- Releases the lever of a drive tray when a finger slides it 2 mm to the right; 10 N at most.
- Datum: left edge of its opening in a plastic front (x), the front's rear plane (forward), mid-height.
- Opening: 21.1 high, right wall at x 16.8. It is open at the rear until a thin sheet closes it, with a 0.6 steel plate close behind.
- Slots in the plates above and below: 0.9 deep each, x 0 to 16.7, running from the rear to 9.1 forward.
- The lever's tongue: 9 high, reaches to x 1.3, front face 6 forward. It must be held there, and cleared after 2 mm.
- Coil spring: 3 across, 10 long, x 7.6 to 17.6, axis 2 forward at mid-height; 2 N at rest, 3.6 N after 2 mm.
- A gloved finger should find it and feel which way it goes.
- V-0 plastic, 200,000 a year.

The spring asks only 3.6 N, so what matters is grip and guidance. The button is 14.8 wide and 20.7 high, which leaves exactly 2.0 to the right wall as its stop. Guides along top and bottom, 0.9 high, run in the slots; it goes in from behind, and the sheet, backed by the steel plate, keeps it there.

A finger dish, 11.8 by 16.6, slopes by 12 degrees and deepens toward a ridge at the right, so the finger pushes the right way without looking. Maroon colour sets it off.

It is PC-ABS V0, moulded with its parting at the rear edge and cored from behind on both sides of a rib that seats the spring. The cores are shallower on the right, under the dish's deep end, so its floor stays about 1.3 thick.

A notch 10 high at the left edge has its floor 6 forward. That floor is the catch: it holds 1.2 of the tongue, as much as the left wall is thick, and clears it by 0.7 after full travel.

The model, in OpenSCAD:

```openscad
/*
Button, in the tray's coordinates.

The opening's left edge is at x = 33.5 and its mid-height at z = 13.65.
Forward is -y; the front's rear plane is at y = 0, but for the sheet's 0.08.
*/

$fn = 96;
eps = 0.01;

DRAFT = 0.6;
BEZEL_Z = [0.9, 26.4];
PLATE = 2.2;
CHEEK_X = 50.3;
MID = (BEZEL_Z[0] + BEZEL_Z[1]) / 2;
ROOM_H = BEZEL_Z[1] - BEZEL_Z[0] - 2 * PLATE;
LEVER_H = ROOM_H - 0.4;
BUTTON_X = [33.5, 48.3];
BUTTON_Y = [-13, -0.3];
BUTTON_WALL = 1.2;
DISH = [11.8, 16.6];
DISH_SLOPE = 12;
CATCH_Y = -6;
CATCH_H = 9;
GUIDE_X = [33.7, 48];
GUIDE_Y = -9;
GUIDE_H = 0.9;
COIL_D = 3;
COIL_L = 10;
COIL_Y = -2;
COIL_X = CHEEK_X + 0.8 - COIL_L;

x0 = BUTTON_X[0];
x1 = BUTTON_X[1];
y0 = BUTTON_Y[0];
y1 = BUTTON_Y[1];

function about(middle, size) = [middle - size / 2, middle + size / 2];

// A round post that narrows by the taper, with its top edge rounded by f
module post(h, r, taper, f = 0) {
    cx = r - (h - f) * tan(taper) - f / cos(taper);
    steps = 24;
    edge = f > 0
        ? [for (i = [0:steps])
            let (a = taper + (90 - taper) * i / steps)
            [cx + f * cos(a), h - f + f * sin(a)]]
        : [[r - h * tan(taper), h]];
    rotate_extrude()
        polygon(concat([[0, 0], [r, 0]], edge, [[0, h]]));
}

// A centred block on z = 0 with corner radius r, which narrows by the taper on its way up
module tapered(size, h, taper, r = 0, f = 0) {
    d = 2 * h * tan(taper);
    if (r > 0)
        hull()
            for (x = [-1, 1], y = [-1, 1])
                translate([x * (size[0] / 2 - r), y * (size[1] / 2 - r), 0])
                    post(h, r, taper, f);
    else
        linear_extrude(height = h, scale = [1 - d / size[0], 1 - d / size[1]])
            square(size, center = true);
}

// A block with the given limits at y = start, which narrows by the draft on its way forward to y = end
module drafted(x, z, start, end, r = 0, f = 0) {
    translate([(x[0] + x[1]) / 2, start, (z[0] + z[1]) / 2])
        rotate([90, 0, 0])
            tapered([x[1] - x[0], z[1] - z[0]], start - end, DRAFT, r, f);
}

// The button is cored from behind, on each side of the rib that seats its spring
module button_hollow() {
    w = BUTTON_WALL;
    back = y1 + eps;
    core_z = about(MID, LEVER_H - 2 * w - 0.2);
    drafted([COIL_X, x1 + 1], about(MID, COIL_D + 0.3), back, COIL_Y - COIL_D / 2 - 0.1);
    drafted([x0 + w, COIL_X - 1], core_z, back, y0 + 2.6, 0.5);
    drafted([COIL_X + 0.8, x1 - w], core_z, back, y0 + 3.8, 0.5);
    // this notch's floor is the catch
    drafted([x0 - 1, x0 + w + 1], about(MID, CATCH_H + 1), back, CATCH_Y);
}

// The finger dish deepens toward a ridge at the right
module dish() {
    translate([x0 + 0.8, y0, MID])
        rotate([90, 0, DISH_SLOPE])
            translate([DISH[0] / 2, 0, 0])
                tapered(DISH, 4, -5, 1.2);
}

difference() {
    union() {
        drafted(BUTTON_X, about(MID, LEVER_H), y1, y0, 0.8, 0.5);
        drafted(GUIDE_X, about(MID, LEVER_H + 2 * GUIDE_H), y1, GUIDE_Y);  // its guides
    }
    dish();
    button_hollow();
}
```
